- Water bowl of a compressed-air filter. It shows the level and holds 40 cm³ below a Ø38 mm baffle at height 47 mm. Heights are from the underside of the surrounding guard.
- The guard carries it: cavity Ø46.8 mm at height 2.4, Ø49.4 at 105.7, then a cone, 40° from horizontal, to Ø53 at 107.2. Two grooves in its rim turn the bowl: 3.3 mm wide, 4.8 deep, centred 24.3 mm from the axis at −30° and 150°.
- The top seals in a Ø52.2 mm bore, height 109.5 to 114, with a 48 × 2 mm O-ring.
- Ø42.6 mm vanes stand inside at 104 to 107; the bowl pulls off downward.
- A drain seat lies on the floor at height 10: 18 mm hexagon, Ø12 stem, 12 × 1.5 O-ring. A Ø15.5 fitting, tightened from below, bears at height 5.
- 1.0 MPa, proof 1.5; 0 to 60 °C; wet, dirty air.
- 100,000 a year; no annealing oven.

The level must show through a wall that holds pressure, so I mould the bowl in clear polycarbonate. Between vanes and guard there is room for 2.8 mm of wall. Its hoop stress is 1.0 × 43.4 / (2 × 2.8) = 8 MPa at work and 12 MPa at proof; bending adds to that at the flange.

Polycarbonate is notch-sensitive and we can't anneal it. The bowl therefore hangs by a full conical flange, blended into the wall with a 2 mm radius, and not by lugs. Two small keys only turn it. Sharp roots at the keys and at the floor's two cheeks would be notches too, so these roots have a 0.4 mm radius. The keys' lower ends are round, so that it runs on beneath them. To clear it, I ask the drain seat's designer for a 0.5 mm chamfer round the hexagon's underside, as the hexagon stands only 0.15 mm from each cheek. I ask the guard's designer for the same chamfer on the edges of the two grooves, which leave only 0.15 mm beside each key; otherwise the flange wouldn't seat fully.

Dirty air can also carry synthetic compressor oil or solvent vapour, which crack polycarbonate under load. The filter's label and instructions must rule them out; lines that carry them need a metal bowl.

The seal groove is Ø48.7 mm, which squeezes the 2 mm cord to 1.75 mm. Below the baffle there is a 41.5 mm mean bore × 37 mm, or 50 cm³, less 3 cm³ for the rounded floor and the drain.

Both faces of the wall lean 0.7° to leave the mould. The gate is in the middle of the floor, where the Ø12.2 mm drain hole is then drilled. Two cheeks, 18.3 mm apart, stop the hexagon turning as the fitting is tightened.

The model, in build123d:

```python
"""Bowl."""

from math import radians, tan
from build123d import *

DRAFT, DEEP_DRAFT, CAST_DRAFT = 0.6, 0.7, 2  # degrees: on mouldings, inside bowl and guard, on die cores
TAPER, DEEP_TAPER, CAST_TAPER = (2 * tan(radians(a)) for a in (DRAFT, DEEP_DRAFT, CAST_DRAFT))  # of a diameter, over 1 mm
PLAY = 0.3  # between mouldings
PORT_Z = 137.5
SKIRT_END = -32.5
SEAL_BORE = 52.2
SEAL_LEAD = 2
LIP_H = 4
GROOVE_W = 6.5
LIP_TOP = SKIRT_END + LIP_H
GROOVE_TOP = LIP_TOP + GROOVE_W
GUARD_Z = 8
GUARD_H = PORT_Z + GROOVE_TOP - PLAY - GUARD_Z
BOWL_D, BOWL_WALL, BOWL_R, SUMP_R = 49, 2.8, 12.5, 9.7
BOWL_FLOOR, BOWL_UNDER, NECK_END = 10, 5.6, 5
NECK_D, NECK_BORE, GLAND_D, GLAND = 15.5, 12.2, 16, 1.15
FLANGE_D, FLANGE_SLOPE, FLANGE_R, RIM_H = 53, 40, 2, 6.5  # the bowl hangs in a conical seat of the guard
KEY_R, KEY_L, KEY_AT = 1.5, 4.5, -30  # two keys turn the bowl with the guard
BOWL_GROOVE = (48.7, 2.65)
BOWL_SEAL = GUARD_H + 4
DRAIN_AF = 18
CHEEK = (10, 2, 1.8)  # two cheeks on the bowl's floor keep the seat from turning
ROOT_R = 0.4  # at the roots of keys and cheeks, which would be notches if sharp
CUT = Mode.SUBTRACT


def turned(*corners, arc=360, mode=Mode.ADD):
    """Revolves a half section about z; a corner is (diameter, z) or (diameter, z, radius). An arc is centred on +x."""
    with BuildSketch(Plane.XZ.rotated((0, 0, -arc / 2))) as half:
        Polygon(*[(d / 2, z) for d, z, *_ in corners], align=None)
        for d, z, radius in (c for c in corners if len(c) == 3):
            fillet(half.vertices().sort_by_distance((d / 2, z))[0], radius)
    return revolve(half.sketch, Axis.Z, arc, mode=mode)


def deep_d(z, top):
    """The diameter at z of a wall inside the guard that measures top at the guard's rim."""
    return top - DEEP_TAPER * (GUARD_H - z)


def seat_z(d):
    """The height at which the bowl's seat in the guard measures d."""
    return GUARD_H - (FLANGE_D - d) / 2 * tan(radians(FLANGE_SLOPE))


def bowl_keys(gap=0):
    width, foot = 2 * (KEY_R + gap), GUARD_H - KEY_L - 2 * gap
    with BuildPart() as keys:
        key = turned((0, foot), (width - TAPER * (GUARD_H - foot), foot, KEY_R - 0.1), (width, GUARD_H), (0, GUARD_H), mode=Mode.PRIVATE)
        with PolarLocations(BOWL_D / 2 - 0.2, 2, KEY_AT):
            add(key)
    return keys.part


inside, land, rim, gland = BOWL_D - 2 * BOWL_WALL, SEAL_BORE - 0.2, GUARD_H + RIM_H, BOWL_FLOOR - GLAND
(long, wide, high), (root, width) = CHEEK, BOWL_GROOVE
with BuildPart() as bowl:
    turned((NECK_BORE, NECK_END), (NECK_D + 1, NECK_END), (NECK_D + 3, BOWL_UNDER), (deep_d(BOWL_UNDER, BOWL_D), BOWL_UNDER, BOWL_R),
           (BOWL_D, seat_z(BOWL_D), FLANGE_R), (FLANGE_D, GUARD_H), (land, GUARD_H + SEAL_LEAD), (land - 0.1, rim, 0.4),
           (deep_d(rim, inside), rim), (deep_d(BOWL_FLOOR, inside), BOWL_FLOOR, SUMP_R),
           (GLAND_D, BOWL_FLOOR), (GLAND_D, gland, 0.3), (NECK_BORE, gland))
    turned((FLANGE_D, BOWL_SEAL - width / 2), (root, BOWL_SEAL - width / 2, 0.4), (root, BOWL_SEAL + width / 2, 0.4),
           (FLANGE_D, BOWL_SEAL + width / 2), mode=CUT)
    with BuildSketch(Plane.XY.offset(BOWL_FLOOR)):
        with GridLocations(0, DRAIN_AF + PLAY + wide, 1, 2):
            SlotOverall(long + wide, wide)
    extrude(amount=high, taper=DEEP_DRAFT)
    fillet([e for e in bowl.edges() if abs(e.center().Z - BOWL_FLOOR) < 0.2 and abs(e.center().Y) > DRAIN_AF / 2], ROOT_R)  # cheeks
    add(bowl_keys())
    fillet(bowl.edges().filter_by(GeomType.BSPLINE).filter_by_position(Axis.Z, GUARD_H / 2, GUARD_H), ROOT_R)  # keys

result = bowl.part
```
